Design the armour for the left flank of a toy dinosaur, 200,000 a year. A child presses it on, then adds the front leg over it. Datum in mm: x back from the nose, y up from the floor, z out from the centre plane.

The body's flank is flat at z 20.5. It has three Ø3 holes, 1.8 deep, at (131, 72), (90.5, 69.5) and (118, 51). Two round bearings stand out of it, both Ø14.6: the shoulder's at (95.5, 61) to z 26.2, and the crank's at (137, 58) to z 22.9. The front leg turns about the shoulder with its inner face at z 26.5, and ribs there reach 9 mm from the axis. The hind leg also starts at z 26.5. In front, the chest is a half round of radius 14.5 about x 90.3, from y 41.5 to 67.5; we want white claws curving round it, with the dark chest showing between. It must stay on by itself until the leg is fitted.

The leg that goes on last can do the holding. A ring of Ø18 round the shoulder's bearing rises to z 26.2, just 0.3 mm under the leg's ribs, so the armour cannot come off while the leg is on.

Until then the pegs hold it. All three are Ø2.85 and locate it loosely. Only the rear one has crush ribs, 3.1 mm across in the Ø3 hole, so the child pushes against one tight fit, not three. I expect about 20 N of grip, to be tested.

It is injection moulded in ABS, 1.8 mm thick, and lies 0.2 mm off the flank. The claws are 3 mm thick because they stand free of the body and would be the first to snap. Bores with 0.3 mm of play clear both bearings. The raised ridges and disc stay below z 24, well under the moving legs.

The part in build123d (millimetres):

```python
"""Armour left."""

import math
from build123d import *

WALL = 1.8
DRAFT = 1.0
PLAY = 0.3  # running fits between mouldings, on the diameter
GRIP = 0.1
PEG_D, CRUSH_RIB_W = 3.0, 0.4
CRANK = (137, 58)
SHOULDER = (95.5, 61)
BEARING_D = 14.6
ARMOUR_RING_D = 18
LEG_Z = 26.5  # inner face of all four legs
CORE_Z, CORE_X, CORE_Y = 20.5, (83.5, 152), (33.5, 88.5)
ARMOUR_PEGS = [(131, 72), (90.5, 69.5), (118, 51)]


def polar(r, degrees, about=(0, 0)):
    return about[0] + r * math.cos(math.radians(degrees)), about[1] + r * math.sin(math.radians(degrees))


def bearing_of(a, b):
    return math.degrees(math.atan2(b[1] - a[1], b[0] - a[0]))


def lean(depth, draft=DRAFT):
    return abs(depth) * math.tan(math.radians(draft))


def outline(points, inset=0.0, z=0.0):
    """A closed outline through corners (x, y) or (x, y, radius), moved in by inset, at the height z."""
    corners = [Vector(p[0], p[1], z) for p in points]
    n = len(corners)
    hand = math.copysign(1, sum(corners[k - 1].cross(corners[k]).Z for k in range(n)))
    ways = [(corners[(k + 1) % n] - corners[k]).normalized() for k in range(n)]
    inward = [Vector(-w.Y, w.X) * hand for w in ways]
    corners = [c + (inward[k - 1] + inward[k]) * (inset / (1 + inward[k - 1].dot(inward[k]))) for k, c in enumerate(corners)]
    turns = [math.atan2(ways[k - 1].cross(ways[k]).Z, ways[k - 1].dot(ways[k])) for k in range(n)]
    radii = [max(p[2] - inset * hand * math.copysign(1, t), 0.2) if len(p) > 2 else 0 for p, t in zip(points, turns)]
    legs = [r * math.tan(abs(t) / 2) for r, t in zip(radii, turns)]
    fits = [min(1, 0.96 * (corners[(k + 1) % n] - corners[k]).length / (legs[k] + legs[(k + 1) % n] + 1e-9)) for k in range(n)]
    legs = [leg * min(fits[k - 1], fits[k]) for k, leg in enumerate(legs)]
    edges = []
    for k, c in enumerate(corners):
        if legs[k]:
            edges.append(Edge.make_tangent_arc(c - ways[k - 1] * legs[k], ways[k - 1], c + ways[k] * legs[k]))
        edges.append(Edge.make_line(c + ways[k] * legs[k], corners[(k + 1) % n] - ways[k] * legs[(k + 1) % n]))
    return Wire(edges)


def plate(points, z0, z1, inset=0.0):
    return Solid.extrude(Face(outline(points, inset, z0)), (0, 0, z1 - z0))


def drafted(points, z0, z1, inset=0.0, edge=0.0, draft=DRAFT):
    """The outline at z0, narrowing toward z1 by the draft; edge bevels the far rim."""
    top, way = inset + lean(z1 - z0, draft), math.copysign(1, z1 - z0)
    levels = [(inset, z0), (top, z1 - way * edge), (top + edge, z1)] if edge else [(inset, z0), (top, z1)]
    return Solid.make_loft([outline(points, *level) for level in levels], ruled=True)


def box_outline(x0, x1, y0, y1, r=0):
    return [(x, y, r) if r else (x, y) for x, y in ((x0, y0), (x1, y0), (x1, y1), (x0, y1))]


def bar_outline(a, b, width, r=None):
    """A bar from a to b with round ends, or with corners of radius r."""
    way, half = bearing_of(a, b), width / 2
    return [(*polar(half * math.sqrt(2), way + turn, end), r or half) for end, turn in ((a, 135), (a, 225), (b, -45), (b, 45))]


def block(x0, x1, y0, y1, z0, z1):
    return Solid.make_box(x1 - x0, y1 - y0, z1 - z0, Plane((x0, y0, z0)))


def turned(profile, at=(0, 0), angle=360):
    """A solid of revolution about Z through corners (r, z) or (r, z, radius)."""
    return Pos(*at) * Solid.revolve(Plane.XZ * Face(outline(profile)), angle, Axis.Z)


def peg(at, d, z0, z1, draft=0.0, tip=0.0):
    """A round peg of diameter d at z0 that narrows toward z1 by the draft; tip is its lead-in."""
    r, way = d / 2 - lean(z1 - z0, draft), math.copysign(1, z1 - z0)
    end = [(r, z1 - way * tip), (r - tip, z1)] if tip else [(r, z1)]
    return turned([(0, z0), (d / 2, z0), *end, (0, z1)], at)


def faceted(facets, radius, wall=0.0):
    """The body behind flat facets (point, outward normal), its edges rounded; with wall, the room inside it."""
    body, depth = block(-300, 300, -300, 300, -300, 300), max(radius, wall)
    for point, normal in facets:
        normal = Vector(normal).normalized()
        body = body.split(Plane(Vector(point) - normal * depth, z_dir=normal), Keep.BOTTOM)
    return body.offset_3d([], radius - wall, kind=Kind.ARC) if radius > wall else body


CORE = [((0, CORE_Y[1], 0), (0, 1, 0.03)), ((0, 79.3, CORE_Z), (0, 1, 0.85)), ((0, 0, CORE_Z), (0, 0, 1)), ((0, CORE_Y[0], 0), (0, -1, 0.018)), ((CORE_X[0], 0, 0), (-1, 0, 0.02)),
        ((83.8, 0, 16), (-1, 0, 0.9)), ((CORE_X[1], 0, 0), (1, 0, 0.02)), ((144, CORE_Y[1], 0), (1, 1, 0.03)), ((146, 0, CORE_Z), (1, 0, 0.9)), ((141, 79.3, CORE_Z), (0.6, 1, 1.3)), ((0, 0, -8), (0, 0, -1))]
ARMOUR_GAP, ARMOUR_WALL = 0.2, 1.8
ARMOUR_Z = CORE_Z + ARMOUR_GAP + ARMOUR_WALL
ARMOUR = [((0, 0, ARMOUR_Z), (0, 0, 1)), ((0, 81.3, ARMOUR_Z), (0, 1, 1.02)), ((80, 55, 22), (-1, -0.05, 1.05)), ((79, 36, 16.5), (-0.55, -0.62, 1)),
          ((0, 0, -20), (0, 0, -1)), ((170, 0, 0), (1, 0, 0))]
RIB_DISC, ARMOUR_TOP = (125.6, 72.3), ARMOUR_Z + 1.2
CLAW_WALL = 3
ARMOUR_OUTLINE = [(105.6, 72), (106.2, 88.8, 1), (108.2, 89.4), (110.2, 91.4, 0.5), (112.2, 89.4), (114.2, 88.8, 1), (113.5, 74.6, 1.1), (116, 74.6, 1.1), (117.2, 88.4, 1), (119.3, 89), (121.4, 90.8, 0.5), (123.4, 89),
                  (125.4, 88.4, 1), (124.9, 78.2, 1.2), (127.6, 78.2, 1.2), (128.8, 87.8, 1), (130.8, 88.4), (132.8, 90.2, 0.5), (134.8, 88.4), (136.7, 87.8, 1), (135.5, 68.6, 2), (132.2, 65, 1), (131.6, 62, 2), (129.4, 59.6, 1),
                  (129.4, 48, 1), (88, 48.6, 2), (88.6, 40.5, 3), (81.4, 32.2, 0.8), (78.6, 33.6), (76.2, 33, 0.6), (75.2, 37.4, 0.6), (82.2, 43.5, 0.5), (81.3, 44.7, 0.5), (74.6, 38.9, 0.6), (72.2, 40.6), (69.6, 40.4, 0.6),
                  (69, 44.4, 0.8), (74, 50.4, 0.5), (73, 52.4, 0.8), (79.6, 67.5, 2), (86, 73, 3)]
ARMOUR_WINDOW = [(110, 62.6, 1), (127.2, 61.8, 1), (129.5, 63.4, 1.2), (129.6, 66.6, 1), (122.6, 66.8, 1), (119.7, 63.8, 0.5), (116.2, 67, 1), (115.6, 69.6, 1), (110, 69.4, 1)]
RIDGES = [((110, 74), (110.2, 90), 2.8), ((120.2, 66), (121.4, 89.4), 2.8), ((132, 70), (132.8, 88.8), 2.8), ((72, 43.2), (83, 52), 2.8), ((78.2, 35.6), (86.6, 43.6), 2.8)]
FLANK_PANELS = [[(110, 50), (117.4, 50), (117.4, 61), (110, 61.2)], [(118.8, 50), (120.4, 50), (120.4, 61), (118.8, 61)], [(121.6, 50), (123.2, 50), (123.2, 60.8), (121.6, 60.8)],
                [(124.6, 50), (128.2, 49.6), (128.2, 58), (126.4, 60.4), (124.6, 60.6)], [(75.8, 52.8), (81, 52.8), (81, 65)], [(81, 42.6), (85, 46.1), (84.2, 47.1), (80.2, 43.6)]]


def armour_form(wall=0.0):
    return faceted(ARMOUR, 8, wall)


def armour_bores():
    return [peg(SHOULDER, BEARING_D + PLAY, CORE_Z - 1, LEG_Z - 0.3, draft=0.6), peg(CRANK, BEARING_D + PLAY, CORE_Z - 1, ARMOUR_Z, draft=0.6)]


def armour_room():
    """Under the armour, whose claws are thicker where they stand clear of the core."""
    return armour_form(CLAW_WALL) + faceted(CORE, 2, -ARMOUR_GAP) + (armour_form(ARMOUR_WALL) & block(SHOULDER[0], 180, 0, 120, -30, 30))


with BuildPart() as armour:
    add(armour_form())
    add([armour_form(-0.7) & drafted(bar_outline(a, b, w, 0.8), 8, 25, inset=-0.3) for a, b, w in RIDGES])
    add(armour_room(), mode=Mode.SUBTRACT)
    add(drafted(ARMOUR_OUTLINE, 5.5, 26, draft=0.6), mode=Mode.INTERSECT)
    add([plate(panel, 10, 25) - armour_form(0.6) for panel in FLANK_PANELS], mode=Mode.SUBTRACT)
    add(plate(ARMOUR_WINDOW, CORE_Z, 25), mode=Mode.SUBTRACT)
    add(plate(box_outline(106.5, 118, 70.8, 73, 0.4), ARMOUR_Z - 0.5, ARMOUR_TOP))
    add(turned([(0, ARMOUR_Z - ARMOUR_WALL), (5.5, ARMOUR_Z - ARMOUR_WALL), (5.4, ARMOUR_TOP, 0.5), (0, ARMOUR_TOP)], RIB_DISC))
    add([block(120, 131, RIB_DISC[1] + y - 0.4, RIB_DISC[1] + y + 0.4, 23.2, 25) & peg(RIB_DISC, 8.2, 23, 25) for y in (-3, -1.5, 0, 1.5, 3)], mode=Mode.SUBTRACT)
    # Ring round the shoulder's bearing, by which the front leg keeps the armour on its pegs
    add(peg(SHOULDER, ARMOUR_RING_D, ARMOUR_Z - 0.5, LEG_Z - 0.3, draft=DRAFT))
    add(armour_bores(), mode=Mode.SUBTRACT)
    # The pegs locate it, and three crush ribs on the rear one grip at about 20 N
    add([peg(at, PEG_D - 0.15, ARMOUR_Z - 1, CORE_Z - WALL, tip=0.3) for at in ARMOUR_PEGS])
    ribs = [plate(bar_outline(ARMOUR_PEGS[0], polar(PEG_D, 90 + 120 * k, ARMOUR_PEGS[0]), CRUSH_RIB_W), CORE_Z - WALL, ARMOUR_Z) for k in range(3)]
    add([peg(ARMOUR_PEGS[0], PEG_D + GRIP, ARMOUR_Z - 1, CORE_Z - 1.5, tip=0.3) & one for one in ribs])

result = armour.part
```
